Each leg of a 225 kVA, 60 Hz transformer needs a 120 V winding for 625 A with strong harmonics (K-13), cooled only by rising air; the core gives 6.32 V a turn, and 1200 windings are needed a year. It is wound on a tube whose outer faces lie 89 mm from the leg's centre at front and rear and 59 mm at the sides, in a coil 440 mm high that needs 10 mm of margin at each end, and it must stay within 93 mm of centre at the sides to leave room for the primary and the next coil. Bars 45 × 10 mm are welded to its ends at the front, 30 mm left of centre for the start and 30 mm right for the finish, and it must survive 11.4 kA for 2 s within a 220 °C insulation system.

120 / 6.32 gives 19 turns. Each is two aluminium foils in hand, 420 × 0.7 mm, so the density is 625 / (2 × 420 × 0.7) = 1.06 A/mm². Thin foil limits the eddy loss from harmonics. Aluminium is lighter and cheaper than copper of equal resistance, and there is room for it.

A full-height foil lets current shift up or down to match the primary, which reduces end thrust in a short. It is also quick to wind: one revolution a turn, with aramid sheet between turns.

The turns form sections of 6, 6 and 7, with walls of 9.2, 9.2 and 11.2 mm. At front and rear, 10 mm ducts lie under each section. The sides have none, so the winding ends 90.2 mm from centre. The foil runs on from section to section without a joint.

In the short, 11,400 / 588 = 19.4 A/mm² for 2 s warms the foil by roughly 19.4² × 0.045 × 2 / 2.43 = 14 K.

The model, in build123d:

```python
"""Secondary winding. One run of foil; after six and after twelve turns it climbs over a duct at front and rear."""

from collections import namedtuple
from build123d import *

LEG = 110
STACK = 152
WRAP_THICK = 0.5
WINDING_HEIGHT = 420
TUBE_PLAY, TUBE_RADIUS = 1, 4
WEDGE_HEEL = 6
WEDGE_TIP = 1
PACKING = 3
DUCT = 10
LAYER_SHEET = 0.8
CROSSOVER = 40
SIX_TURNS, SEVEN_TURNS, PRIMARY_BUILD = 9.2, 11.2, 15  # sections of the foil and half a primary, with the aramid between their layers
SHIELD_THICK = 0.3
SEAM_THICK = 0.5
BAND_THICK = 1
COIL_BUILD = (
    ("tube", PACKING + WEDGE_HEEL + WEDGE_TIP, TUBE_PLAY, 2.5),
    ("inner secondary", DUCT, 0, SIX_TURNS),
    ("secondary sheet", 0, 0, LAYER_SHEET),
    ("middle secondary", DUCT, 0, SIX_TURNS),
    ("middle sheet", 0, 0, LAYER_SHEET),
    ("outer secondary", DUCT, 0, SEVEN_TURNS),
    ("inner barrier", DUCT, 0, 1.5),
    ("shield", 0, 0, SHIELD_THICK),
    ("outer barrier", SEAM_THICK + SHIELD_THICK, 0, 1.5),
    ("inner primary", 0, 0, PRIMARY_BUILD - LAYER_SHEET),
    ("primary sheet", 0, 0, LAYER_SHEET),
    ("outer primary", DUCT, 0, PRIMARY_BUILD),
    ("band", 0, 0, BAND_THICK),
)
Layer = namedtuple("Layer", "x y radius wall")  # inside half sizes and corner radius


def coil_layers():
    x, y, radius, layers = STACK / 2 + WRAP_THICK, LEG / 2 + WRAP_THICK, TUBE_RADIUS - TUBE_PLAY, {}
    for name, duct, side, wall in COIL_BUILD:
        x, y, radius = x + duct, y + side, radius + side
        layers[name] = Layer(x, y, radius, wall)
        x, y, radius = x + wall, y + wall, radius + wall
    return layers


LAYER = coil_layers()


def coil_layer(name, height, lift=0):
    """A ring of the coil's build; lift brings its front forward."""
    x, y, radius, wall = LAYER[name]
    with BuildPart() as part:
        with BuildSketch():
            with Locations((lift / 2, 0)):
                RectangleRounded(2 * (x + wall) + lift, 2 * (y + wall), radius + wall)
            RectangleRounded(2 * x, 2 * y, radius, mode=Mode.SUBTRACT)
        extrude(amount=height / 2, both=True)
    return part.part


def crossover(sheet, height):
    """Where the conductor passes through the lap of a layer sheet, up from the winding's bottom."""
    with BuildPart() as part:
        with Locations((0, LAYER[sheet].y + LAYER_SHEET / 2, (height - WINDING_HEIGHT) / 2)):
            Box(CROSSOVER, LAYER_SHEET, height)
    return part.part


with BuildPart() as part:
    add(coil_layer("inner secondary", WINDING_HEIGHT))
    add(crossover("secondary sheet", WINDING_HEIGHT))
    add(coil_layer("middle secondary", WINDING_HEIGHT))
    add(crossover("middle sheet", WINDING_HEIGHT))
    add(coil_layer("outer secondary", WINDING_HEIGHT))

result = part.part
```
